An intermediate gear for a small servo. It spins freely on the 1.2 mm steel output shaft, which is pushed in from above after this gear is in place; until then the gear must stay roughly centred by itself.

Take z from the top of its seat, a fixed crescent of 2.2 mm outer and 1 mm inner radius. The first gear's wheel passes below, its top at z −0.5, or −0.3 at the end of its float. Driving it from 5.7 mm away is a nylon pinion: 11 teeth, module 0.2, 20°, shift +0.6, z −0.5 to 1.3; reduction 4.09. On the same side, also 5.7 mm away, it drives an acetal wheel: 34 teeth, module 0.25, 25°, shift −0.14, z 1.3 to 3.5; reduction 3.09. The output gear's underside comes down to z 3.7.

Stall torque is 19 mN m, speed 700 rpm. The nylon swells in damp air. 300,000 a year.

Acetal, moulded in one piece, holds its size in damp air and runs on steel with little grease. The ratios set 45 and 11 teeth.

The wheel is 1.2 mm thick, and its teeth are thinned for 0.2 module of backlash because the nylon pinion swells. The output pinion carries more: 19 N mm / 1.39 mm = 13.7 N. It has the coarser 0.25 module and runs 2.7 mm up, past the full face of the wheel it drives. Tooth stress is estimated at 54 MPa at stall, to be tested.

A nest 0.2 mm deep and 4.6 mm across in the underside drops over the crescent with 0.1 mm to spare all round. It centres the gear until the shaft arrives, and a countersink at the top leads the shaft into the 1.24 mm bore.

Three gate wells lie outside the nest. They are 0.4 mm deep, so no mark can touch the first gear.

CAD program (CadQuery, mm):

```python
"""Second gear. It spins on the output shaft, which enters from above; until then the nest in its underside centres it on the crescent.
The origin is on the axis at the gear's underside, 0.2 mm below the top of the crescent."""

import math
import cadquery as cq

ADDENDUM, DEDENDUM, BACKLASH, TIP_LAND = 1.1, 1.25, 0.1, 0.25  # in modules; long teeth keep the contact ratio over 1.1 with all play taken up
STAGE_2 = (0.2, 11, 45, 0.6, -0.07, 20, 1.35, 0.2)
STAGE_3 = (0.25, 11, 34, 0.45, -0.14, 25, DEDENDUM, BACKLASH)
RUN_PLAY = 0.04
END_PLAY = 0.2
WHEEL_GAP = 0.3
PLAY = 0.1
GAP = 0.2
FACE_1 = 0.7
FACE_2 = 1.2
FACE_3 = 2.2
GEAR_1_Z = 15.6
GEAR_2_Z = GEAR_1_Z + FACE_1 + WHEEL_GAP
GEAR_3_Z = GEAR_2_Z + FACE_2 + WHEEL_GAP
OUTPUT_Z = GEAR_3_Z + FACE_3 + WHEEL_GAP
CRESCENT_R = 2.2
NEST_DEEP = 0.2
GEAR_GATES, GEAR_WELL, GATE_MARK = 3, 1.2, 0.5  # each gear's pin gates are sunk until their marks clear the next piece
GEAR_2_WELLS = (3.2, GATE_MARK - (WHEEL_GAP - END_PLAY))
POT_SHAFT_D = 1.2


def gear_plan(module, teeth, shift, angle, dedendum, thinned, turn, z):
    """Involute spur teeth with rounded roots at height z, one of them centred on the angle turn."""
    pressure = math.radians(angle)
    pitch_r = module * teeth / 2
    base_r, root_r, tip_r = pitch_r * math.cos(pressure), pitch_r - module * (dedendum - shift), pitch_r + module * (ADDENDUM + shift)
    thick = module * (math.pi / 2 + 2 * shift * math.tan(pressure) - thinned)

    def half(r):
        roll = math.acos(min(base_r / r, 1))
        return thick / (2 * pitch_r) + math.tan(pressure) - pressure - math.tan(roll) + roll

    def spot(r, way):
        return r * math.cos(way), r * math.sin(way)

    while 2 * tip_r * half(tip_r) < TIP_LAND * module:
        tip_r -= module / 100
    foot_r = max(base_r, root_r + 0.3 * module)
    radii = [foot_r + (tip_r - foot_r) * f for f in (0, 0.1, 0.3, 0.6, 1)]
    step = 2 * math.pi / teeth
    start = math.radians(turn)
    plan = cq.Workplane("XY", origin=(0, 0, z)).moveTo(*spot(foot_r, start - half(foot_r)))
    for k in range(teeth):
        mid = start + k * step
        plan = (
            plan.spline([spot(r, mid - half(r)) for r in radii[1:]], includeCurrent=True)
            .threePointArc(spot(tip_r, mid), spot(tip_r, mid + half(tip_r)))
            .spline([spot(r, mid + half(r)) for r in radii[-2::-1]], includeCurrent=True)
            .threePointArc(spot(root_r, mid + step / 2), spot(foot_r, mid + step - half(foot_r)))
        )
    return plan.close()


def pinion_plan(stage, toward, z):
    """A stage's pinion, with a tooth toward its wheel."""
    module, teeth, _, shift, _, angle, dedendum, _ = stage
    return gear_plan(module, teeth, shift, angle, dedendum, BACKLASH / 2, toward, z)


def wheel_plan(stage, toward, z):
    """A stage's wheel, with a gap toward its pinion."""
    module, _, teeth, _, shift, angle, _, backlash = stage
    return gear_plan(module, teeth, shift, angle, DEDENDUM, backlash - BACKLASH / 2, toward + 180 / teeth, z)


def gate_wells(radius, deep):
    """The wells of the pin gates in a wheel's underside."""
    return cq.Workplane("XY").polarArray(radius, 0, 360, GEAR_GATES).circle(GEAR_WELL / 2).extrude(deep)


def compound_gear(wheel, face, wheel_toward, pinion, high, pinion_toward, wells):
    """A wheel with the next stage's pinion on top."""
    return (
        wheel_plan(wheel, wheel_toward, 0)
        .extrude(face)
        .union(pinion_plan(pinion, pinion_toward, face).extrude(high - face))
        .cut(gate_wells(*wells))
    )


high = OUTPUT_Z - END_PLAY / 2 - GEAR_2_Z
nest = cq.Workplane("XY").circle(CRESCENT_R + PLAY).extrude(NEST_DEEP)

result = (
    compound_gear(STAGE_2, FACE_2, 0, STAGE_3, high, 0, GEAR_2_WELLS)
    .cut(nest)
    .faces(">Z")
    .workplane(origin=(0, 0, high))
    .cskHole(POT_SHAFT_D + RUN_PLAY, POT_SHAFT_D + 2 * GAP, 90)
)
```
